The rotor shaft of a 250 W servo motor. Datum: the motor's mounting face; x rearward; mm.
- Load end: 14 h6, tip at x = -30; 5 x 5 key, keyway 22 long and open at the tip; M4 thread, 22 deep
- Lip seal for a 15 shaft, x = -2.5 to 2.5
- Front bearing: bore 15, x = 4 to 15, fitted from the front and held both ways
- Rotor pieces: bore 16, pressed on from the rear, x = 20 to 83.5
- Rear bearing: bore 12, x = 89 to 97
- Encoder hub: bore 8, x = 104.5 to 111.5
- 245 N across at x = -15; 74 N along the axis; 2.4 N m peak; 3,000 rpm
- Seats must run true to each other
- 20,000 a year

Because pieces go on from both ends, the diameters fall away from a 19 mm collar at x = 15 to 20. It stops the front bearing on one side and the rotor on the other. A circlip groove, 14.3 mm across, holds the bearing's front.

C45 bar is turned in two chuckings, the keyway is milled and the seal land is induction-hardened. The land and all seats are then ground between 60° centres, so they share one axis. Run-outs 1.5 mm wide and 0.15 mm deep free the wheel. Bearing seats are 0.01 mm over size and the rotor seat 0.03 mm, for press fits; the encoder stub is 0.02 mm under, to slide.

The seal land is hardened because at 3,000 rpm the lip rubs at 2.4 m/s, and would groove plain C45 of about 200 HB until it leaked; it needs 45 HRC. The land has at least that from x = -2.5 to 2, to a depth of at least 0.3 mm after grinding. The lip runs at x = 1. The hard band ends 0.9 mm ahead of the circlip groove, whose sharp edge could crack in the quench.

Bending peaks near the front bearing: 245 N × 24.5 mm = 6.0 N m. Taken whole at the 14.7 mm run-out, that is 19 MPa.

The keyway is 3 mm deep, which leaves 2 mm of steel over the M4 thread.

The part in OpenSCAD (millimetres):

```openscad
// Shaft, built along Z: z here is the brief's x, zero at the mounting face and growing rearward.

$fn = 96;
eps = 0.01;

LEAD_IN = 0.5;
FRONT_BEARING = [15, 35, 11];
REAR_BEARING = [12, 28, 8];
FRONT_BEARING_X = 4;
REAR_BEARING_X = 89;
CLIP_GROOVE_D = 14.3;
CLIP_GROOVE_W = 1.1;
STACK_X = 26;
SHEET_T = 0.5;
SHEETS = 103;
STACK_L = SHEETS * SHEET_T;
STACK_END_X = STACK_X + STACK_L;
CORE_BORE = 16;
CORE_FIT = 0.03;
RING_T = 6;
SHAFT_D = 14;
SHAFT_OUT = 30;
SHAFT_END_L = 25.5;
KEY_W = 5;
KEY_DEPTH = 3;
KEY_L = 22;
END_SCREW = 4;
END_SCREW_THREAD = 22;
END_SCREW_DRILL = 3.3;
END_SCREW_DEPTH = 25;
RELIEF_W = 1.5;  // run-outs for the grinding wheel
RELIEF_DEPTH = 0.15;
SEAL_LAND_D = 14.98;  // the land is induction-hardened to 45 HRC or more, z = -2.5 to 2, before grinding
SEAL_RAMP = 1;
BEARING_FIT = 0.01;
COLLAR_D = 19;
NECK_D = 15;
STUB_D = 8;
STUB_PLAY = 0.02;
STUB_X = REAR_BEARING_X + REAR_BEARING[2] + 1;
CENTRE_HOLE_D = 3;
HUB_X = 104.5;
HUB_BORE_L = 7;

// How far a wall of that height leans at that angle.
function lean(height, angle) = height * tan(angle);

// Diameter, front and rear of each step of the shaft.
clip = FRONT_BEARING_X - CLIP_GROOVE_W;
collar = FRONT_BEARING_X + FRONT_BEARING[2];
ring = STACK_X - RING_T;
core_end = STACK_END_X + RING_T + LEAD_IN;
end = HUB_X + HUB_BORE_L;

tip_step = [SHAFT_D, -SHAFT_OUT, SHAFT_END_L - SHAFT_OUT];
seal_land = [SEAL_LAND_D, SHAFT_END_L - SHAFT_OUT + SEAL_RAMP, clip];
front_seat = [FRONT_BEARING[0] + BEARING_FIT, clip, collar];
collar_step = [COLLAR_D, collar, ring];
core_seat = [CORE_BORE + CORE_FIT, ring, core_end];
neck = [NECK_D, core_end, REAR_BEARING_X];
rear_seat = [REAR_BEARING[0] + BEARING_FIT, REAR_BEARING_X, STUB_X];
stub = [STUB_D - STUB_PLAY, STUB_X, end];

// Root diameter, front and width of the circlip groove and of the run-outs beside the ground seats.
shaft_grooves = [
    [CLIP_GROOVE_D, clip, CLIP_GROOVE_W],
    for (s = [tip_step, front_seat]) [s[0] - 2 * RELIEF_DEPTH, s[2] - RELIEF_W, RELIEF_W],
    for (s = [core_seat, rear_seat]) [s[0] - 2 * RELIEF_DEPTH, s[1], RELIEF_W]
];

// The front and rear corners of a step, the rear one held back by a lead-in.
function step_points(s, lead = 0) = [[s[0] / 2, s[1]], [s[0] / 2, s[2] - lead]];

// (radius, z) from the tip to the encoder stub, with the lead-ins.
shaft_contour = concat(
    [[SHAFT_D / 2 - LEAD_IN, -SHAFT_OUT],
     [SHAFT_D / 2, -SHAFT_OUT + LEAD_IN],
     [SHAFT_D / 2, tip_step[2]]],
    step_points(seal_land),
    step_points(front_seat),
    step_points(collar_step),
    step_points(core_seat, LEAD_IN),
    step_points(neck),
    step_points(rear_seat, LEAD_IN),
    [[rear_seat[0] / 2 - LEAD_IN, STUB_X]],
    step_points(stub, LEAD_IN),
    [[stub[0] / 2 - LEAD_IN, end]]
);

// Half section of a tapped blind hole that goes up from z = 0: thread, core hole and the drill's point.
module blind_hole(diameter, depth, drill, drill_depth) {
    polygon([
        [0, -eps], [diameter / 2, -eps], [diameter / 2, depth],
        [drill / 2, depth], [drill / 2, drill_depth],
        [0, drill_depth + lean(drill / 2, 31)]
    ]);
}

// Half section of a 60 degree centre that opens at z and goes in the given way.
module centre(z, way, radius) {
    polygon([
        [0, z - way * eps], [radius, z - way * eps],
        [radius, z], [0, z + way * lean(radius, 60)]
    ]);
}

module half_section() {
    difference() {
        polygon(concat([[0, -SHAFT_OUT]], shaft_contour, [[0, end]]));
        for (g = shaft_grooves)
            translate([g[0] / 2, g[1]])
                square([(COLLAR_D - g[0]) / 2, g[2]]);
        translate([0, -SHAFT_OUT])
            blind_hole(END_SCREW, END_SCREW_THREAD, END_SCREW_DRILL, END_SCREW_DEPTH);
        // 60 degree centres at both ends
        centre(-SHAFT_OUT, 1, END_SCREW / 2 + LEAD_IN);
        centre(end, -1, CENTRE_HOLE_D / 2);
    }
}

// the keyway runs out through the tip
module keyway() {
    translate([KEY_DEPTH - SHAFT_D / 2, 0, -SHAFT_OUT])
        rotate([0, -90, 0])
            linear_extrude(KEY_DEPTH + eps)
                hull()
                    for (side = [-1, 1])
                        translate([side * (KEY_L - KEY_W / 2), 0])
                            circle(d = KEY_W);
}

difference() {
    rotate_extrude() half_section();
    keyway();
}
```
